The boat's main controller is a bare board, 76 x 96 x 1.6 mm, with four 3.2 mm holes at 66 x 86. It goes on an aluminium plate that has M3 threads at the same spacing. I need the lower half of its housing, 200 a year.

Solder joints and socket pegs stand up to 3 mm out of the board's underside, and must not touch metal. A cover comes down from above. Its inside measures 80.6 x 100.6, it has to lap your part by at least 2 mm all round, save where its skirt is cut away for the plugs, and its lower edge is 4 mm above the plate. Its four columns press on the board over the holes, and long screws go through cover, board and your part into the plate. Plugs sit along the board's top edges, so nothing of yours may rise above the board's upper face. The air in there is damp, and the boat gets knocked about.

This is a shallow tray in PA12. Nylon insulates the board from the plate, and at 200 a year printing needs no mould.

Four bosses, 7 mm across and 6 mm high, stand under the board's holes. The floor is 2 mm thick, so 4 mm is left for joints that need 3. The columns of the cover press straight down through board and boss onto the plate, and the board is not bent when the screws are tightened. The holes are 3.4 mm, right through.

The outside is 80 x 100 mm, which leaves the cover 0.3 mm a side. The wall is 1.6 mm thick and 7 mm high. The cover laps it by 3 mm, and it ends 0.6 mm below the board's upper face, out of the plugs' way. It also rises 1 mm past the board's lower face, with 0.4 mm of play, so the board drops into place over its holes.

The model, in CadQuery:

```python
"""Controller case."""

import cadquery as cq

CONTROLLER = (76, 96)
CONTROLLER_HOLES = (66, 86)
CASE_BOSS = 6


def slab(size, radius, z0, z1):
    return (
        cq.Workplane("XY", origin=(0, 0, z0))
        .rect(*size)
        .extrude(z1 - z0)
        .edges("|Z")
        .fillet(radius)
    )


def grown(size, by):
    return (size[0] + by, size[1] + by)


bosses = (
    cq.Workplane("XY")
    .rect(*CONTROLLER_HOLES, forConstruction=True)
    .vertices()
    .circle(3.5)
    .extrude(CASE_BOSS)
)

case = (
    slab(grown(CONTROLLER, 4), 5, 0, CASE_BOSS + 1)
    .cut(slab(grown(CONTROLLER, 0.8), 3.4, 2, CASE_BOSS + 1))
    .union(bosses)
    .faces("<Z")
    .workplane(origin=(0, 0, 0))
    .rect(*CONTROLLER_HOLES, forConstruction=True)
    .vertices()
    .hole(3.4)
)

result = case
```
